- Main platform of a hand-worn sensor glove, between battery bay and circuit board.
- Datum: x toward the little finger, y toward the fingertips.
- M2 standoffs below: (-32.5, 33.5), (31, 7.5), (-26.6, 64.5), (34.8, 56.2).
- Board above, on M2.5 screws at (-32.9, 27.5) and (33.8, 20).
- Five upright brackets of 5 mm sheet, each with an M2.5 screw. Position and heading toward the thumb: (-50.5, 35.3) 34°; (-35.8, 73.5) 6°; (-15, 81.7) 3°; (6.4, 76) -2°; (27.2, 65.7) -6°. Tabs 3 mm long sit 5.5 mm before and behind the screw. The sheet's middle lies 0.5 mm from the screw, toward the thumb (first bracket: toward the little finger).
- A lever beside each bracket lands 8.5 mm behind the screw, and on the platform's edge 10 mm ahead, then dips past it.
- Worst loads: one bracket up 135 N with its lever down 95 N; or 40 N down at all five.
- A wall supports it from below at (3, 62.5).
- 1,500 a year.

Everything here is a hole, a slot or an edge in one flat piece, so it is laser-cut from acrylic, and the screw holes are drilled in a jig.

The front edge does a job: it is cut in five facets, each square to its bracket's heading and 10 mm ahead of the screw. There it stops the lever, and beyond it the lever's nose is free to dip.

The lever's 95 N, 8.5 mm behind the screw, bends the sheet with about 800 N mm. Across a 20 mm strip less a 5.5 mm slot, 5 mm thick, that is 13 MPa locally, which leaves room for the bending of the whole plate.

Tab slots are 5.5 x 4.8 mm with R1.4 corners. The extra width accepts thick sheet, while the corners hold a 5 mm tab to 0.16 mm each side. Screw holes are 2.2 and 2.7 mm. A 4 mm square window lies behind the fourth bracket.

The part in CadQuery (millimetres):

```python
"""Deck."""

import math
import cadquery as cq

DECK_T = 5
BRACKET_T = 5
M2_CLEAR = 2.2
M25_CLEAR = 2.7
DECK_OUTLINE = [(-37.5, 1, 8), (31.5, 1, 4), (37.5, 6.5, 4), (39.8, 42, 0), (42.6, 74.1, 3), (17.7, 76.7, 1.5), (17.9, 83.5, 1), (15.5, 85.7, 1),
                (-2, 86.3, 1.5), (-2.1, 89.3, 1), (-4.8, 92.3, 1), (-18.3, 91.6, 1), (-21.2, 88.6, 1), (-21, 85.1, 1.5), (-43.6, 82.7, 3),
                (-40.7, 51.6, 3), (-44.5, 47.4, 0.5), (-50.5, 47.4, 1), (-62.2, 39.5, 2), (-50.8, 22.2, 2), (-47.5, 22.2, 2), (-42, 25.6, 1), (-38.7, 25.8, 2.2)]
WINDOW_AT, WINDOW_W, WINDOW_R = (7.5, 61), 4, 1.2  # behind the ring finger's bracket
STANDOFFS = [(-32.5, 33.5), (31, 7.5), (-26.6, 64.5), (34.8, 56.2)]
BOARD_FIXINGS = [(-32.9, 27.5), (33.8, 20)]
DIGITS = [{"name": "thumb", "pivot": (-50.5, 35.3), "splay": 34, "side": -1},
          {"name": "index", "pivot": (-35.8, 73.5), "splay": 6, "side": 1},
          {"name": "middle", "pivot": (-15, 81.7), "splay": 3, "side": 1},
          {"name": "ring", "pivot": (6.4, 76), "splay": -2, "side": 1},
          {"name": "little", "pivot": (27.2, 65.7), "splay": -6, "side": 1}]
TAB_L = 3
TAB_AT = 5.5
TAB_SLOT_R, TAB_RUN_OUT = 1.4, 0.9  # a tab's slot runs out past each end of it, for corners that don't notch the sheet
TAB_SLOT_OVER = 0.5  # it is so much wider than the tab's sheet, whose thickness varies, because its round corners close in on the tab's edges
FOOT_NUT_W = 4
COLLAR_T = 0.5
BALL_L = 5
CRANK_IN = BALL_L / 2  # the lever's near face, from the axis of the bracket's screw
BRACKET_FACE = CRANK_IN - COLLAR_T
BRACKET_MID = BRACKET_FACE - BRACKET_T / 2
FOOT_SCREW_AT = BRACKET_FACE - FOOT_NUT_W / 2


def polar(radius, angle, centre=(0, 0)):
    return centre[0] + radius * math.cos(math.radians(angle)), centre[1] + radius * math.sin(math.radians(angle))


def rounded_outline(corners, thickness):
    body = cq.Workplane("XY").polyline([c[:2] for c in corners]).close().extrude(thickness)
    for x, y, radius in corners:
        if radius:
            body = body.edges("|Z").edges(cq.selectors.NearestToPointSelector((x, y, thickness / 2))).fillet(radius)
    return body


def deck_frame(d, aside=BRACKET_MID):
    """At a bracket, so far toward its lever from the screw's axis: y along the bracket's heading."""
    return cq.Plane(origin=(*polar(d["side"] * aside, d["splay"], d["pivot"]), 0), xDir=(*polar(1, d["splay"]), 0), normal=(0, 0, 1))


def foot_frame(d):
    """On the axis of the bracket's screw."""
    return deck_frame(d, FOOT_SCREW_AT)


def deck_holes():
    """Centres and diameters: standoffs, board fixings, brackets."""
    return [(at, M2_CLEAR) for at in STANDOFFS] + [(at, M25_CLEAR) for at in BOARD_FIXINGS + [foot_frame(d).origin.toTuple()[:2] for d in DIGITS]]


def deck_blank():
    blank = rounded_outline(DECK_OUTLINE, DECK_T)
    for d in DIGITS:
        slots = (
            cq.Workplane(deck_frame(d))
            .pushPoints([(0, -TAB_AT), (0, TAB_AT)])
            .rect(BRACKET_T + TAB_SLOT_OVER, TAB_L + 2 * TAB_RUN_OUT)
            .extrude(DECK_T)
            .edges("|Z")
            .fillet(TAB_SLOT_R)
        )
        blank = blank.cut(slots)
    window = cq.Workplane("XY").center(*WINDOW_AT).rect(WINDOW_W, WINDOW_W).extrude(DECK_T).edges("|Z").fillet(WINDOW_R)
    return blank.cut(window)


deck = deck_blank()
for at, diameter in deck_holes():
    deck = deck.cut(cq.Workplane("XY").center(*at).circle(diameter / 2).extrude(DECK_T))

result = deck
```
